A robot thumb has a metal housing in two halves, 16 mm wide and 17.2 mm deep with 3 mm corners, and a short length of it needs a soft skin that covers the joint between the halves and keeps held objects off bare metal. Measured from the thumb's root, a rubber boot ends at 39 mm and a grip pad begins at about 51.4 mm; the skin lies between them, is wiped clean, and goes on over the housing's free end before the tip is fitted. The firm builds 500 hands a year.

What is asked for is a soft band that fits one known section, so the cuff is a closed ring with the housing's own shape inside, 16 × 17.2 mm with 3 mm corners. A closed ring has no seam of its own over the joint between the halves.

It is pressed in silicone, which grips, wipes clean and stretches enough to slide along the housing. Silicone adhesive then holds it.

The wall is 0.8 mm. That keeps the thumb slim, and the cuff needs no strength because the metal under it carries the load.

It runs from 39 to 49 mm. One end meets the boot, and the other stays about 2.4 mm clear of the pad, so neither part has to be cut to fit. One side has a raised bead, 7.4 × 1.8 mm and 0.5 mm high. The inside has a constant section and draws straight off a plain core.

The model, in CadQuery:

```python
"""Thumb cuff."""

import cadquery as cq

THUMB_W = 16
THUMB_BACK = -21.3
THUMB_FRONT = -4.1
THUMB_EDGE = 3
CUFF_FROM, CUFF_TO, CUFF_WALL, CUFF_BEAD = -49, -39, 0.8, (-45, -13.6)


def round_thumb(more, x0, x1):
    """The housing's section, grown by more, from x0 to x1."""
    return (
        cq.Workplane("YZ", origin=(x0, 0, (THUMB_BACK + THUMB_FRONT) / 2))
        .rect(THUMB_W + 2 * more, THUMB_FRONT - THUMB_BACK + 2 * more)
        .extrude(x1 - x0)
        .edges("|X")
        .fillet(THUMB_EDGE + more)
    )


bead = (  # raised bead on its side
    cq.Workplane("XZ", origin=(0, THUMB_W / 2, 0))
    .center(*CUFF_BEAD)
    .slot2D(7.4, 1.8)
    .extrude(-CUFF_WALL - 0.5)
)

cuff = (
    round_thumb(CUFF_WALL, CUFF_FROM, CUFF_TO)
    .union(bead)
    .cut(round_thumb(0, -70, 0))
)

result = cuff
```
